Six drone motors per aircraft, 600 a year, each need a fixed core that holds the wound stator and the shaft's bearings.

Datum: the motor pod's roof, on the rotor's axis, Z up.
- Pod: a 38 mm locating hole; four M5 screws from below on a 38 mm square, reaching 8 mm above the roof; a 14 mm hole for the phase leads, 30 mm off the axis.
- Bearings 6002 (15 x 32 x 9): the lower from Z -2 to 7, the upper from Z 42.7, on a 1 mm wave spring.
- Stator: 40 mm bore, from Z 21 to 41.
- Spinning bell: 120 mm outside, its rim at Z 13, its closed top at Z 52.

Rotor thrust of 340 N pulls the lower bearing up; peak torque is 15 N m. A fan in the bell draws cooling air up through the stator. Some rain gets in.

Two bearing seats and a stator post must share one axis, so this is a turned part, 6061-T6, with windows and holes milled afterwards.

Thrust pulls upward, so the lower bearing sits under a shoulder, where the bore narrows to 27 mm: 340 N on 232 mm² is 1.5 MPa. That seat is 0.02 mm tight; the upper one is free, so the spring can preload both bearings. The post keeps a 4 mm wall round the upper bearing.

The flange widens from 76 to 118 mm and ends 2 mm below the bell's rim. Six windows between radii of 40 and 55 mm let air in from below, past spokes 7 mm wide. A 3 mm recess inside them drains into them. It leaves 8 mm of thread for the M5 screws, which see 15/(4 x 0.027) = 139 N each from torque.

The model, in CadQuery:

```python
"""Stator carrier. Z = 0 lies 27 mm below the pod's roof, the brief's datum."""

import cadquery as cq

LEAD_IN = 0.4
POD_HALF = 27
STATOR_Z = (48, 68)
POST_D = 40
CARRIER_D, CARRIER_RIM, CARRIER_HUB_D, CARRIER_TOP, CARRIER_PILOT, CARRIER_FOOT = 118, 3, 76, 77, 38, 25
CARRIER_DECK, CARRIER_COLLAR, CARRIER_BORE = 38, 44, 27
CARRIER_RECESS_D, CARRIER_RECESS = 86, 3  # it drains into the vents
VENTS, VENT_R, VENT_SPOKE = 6, (40, 55), 7
MOTOR_SCREW, PHASE_X, PHASE_WAY = 19, -30, 14
BEARING_D = 32
BEARING_W = 9
BEARING_GRIP = 0.02
WAVE_T = 1
SHIM_T = 0.3
CAP_UNDER = 79
UPPER_BEARING_Z = CAP_UNDER - SHIM_T - BEARING_W
MOTOR_SCREWS = [(x * MOTOR_SCREW, y * MOTOR_SCREW) for x in (-1, 1) for y in (-1, 1)]


def turned(profile):
    """A body of revolution about Z through (radius, z) corners."""
    return cq.Workplane("XZ").polyline(profile).close().revolve(360, (0, 0, 0), (0, 1, 0))


def top(z):
    return cq.Workplane("XY", origin=(0, 0, z))


CARRIER_OUTSIDE = [(CARRIER_PILOT / 2 - 0.02 - LEAD_IN, CARRIER_FOOT), (CARRIER_PILOT / 2 - 0.02, CARRIER_FOOT + LEAD_IN), (CARRIER_PILOT / 2 - 0.02, POD_HALF), (CARRIER_HUB_D / 2, POD_HALF),
                   (CARRIER_D / 2, CARRIER_DECK - CARRIER_RIM), (CARRIER_D / 2, CARRIER_DECK), (CARRIER_COLLAR / 2, CARRIER_DECK), (CARRIER_COLLAR / 2, STATOR_Z[0]),
                   (POST_D / 2 - 0.02, STATOR_Z[0]), (POST_D / 2 - 0.02, CARRIER_TOP - 0.8), (POST_D / 2 - 0.8, CARRIER_TOP)]
LOWER_SEAT_R = (BEARING_D - BEARING_GRIP) / 2  # the upper bearing floats on its spring
CARRIER_INSIDE = [(BEARING_D / 2 + LEAD_IN, CARRIER_TOP), (BEARING_D / 2, CARRIER_TOP - LEAD_IN), (BEARING_D / 2, UPPER_BEARING_Z - WAVE_T), (CARRIER_BORE / 2, UPPER_BEARING_Z - WAVE_T),
                  (CARRIER_BORE / 2, CARRIER_FOOT + BEARING_W), (LOWER_SEAT_R, CARRIER_FOOT + BEARING_W), (LOWER_SEAT_R, CARRIER_FOOT + LEAD_IN), (LOWER_SEAT_R + LEAD_IN, CARRIER_FOOT)]


def make_stator_carrier():
    """The motor's foot: both bearing seats, the stator's post, and windows for cooling air."""
    height = CARRIER_DECK - POD_HALF
    spokes = (
        top(POD_HALF)
        .polarArray(sum(VENT_R) / 2, 0, 360, VENTS)
        .rect(VENT_R[1] / 2, VENT_SPOKE)
        .extrude(height)
    )
    vents = (
        top(POD_HALF)
        .circle(VENT_R[1])
        .circle(VENT_R[0])
        .extrude(height)
        .cut(spokes)
        .edges("|Z")
        .fillet(5.5)
    )
    recess = (
        top(CARRIER_DECK)
        .circle(CARRIER_RECESS_D / 2)
        .circle(CARRIER_COLLAR / 2)
        .extrude(-CARRIER_RECESS)
    )
    return (
        turned(CARRIER_OUTSIDE + CARRIER_INSIDE)
        .cut(vents)
        .cut(recess)
        .cut(top(CARRIER_DECK).pushPoints(MOTOR_SCREWS).circle(5 / 2).extrude(-CARRIER_DECK))
        .cut(top(CARRIER_DECK).center(PHASE_X, 0).circle(PHASE_WAY / 2).extrude(-CARRIER_DECK))
    )


result = make_stator_carrier()
```
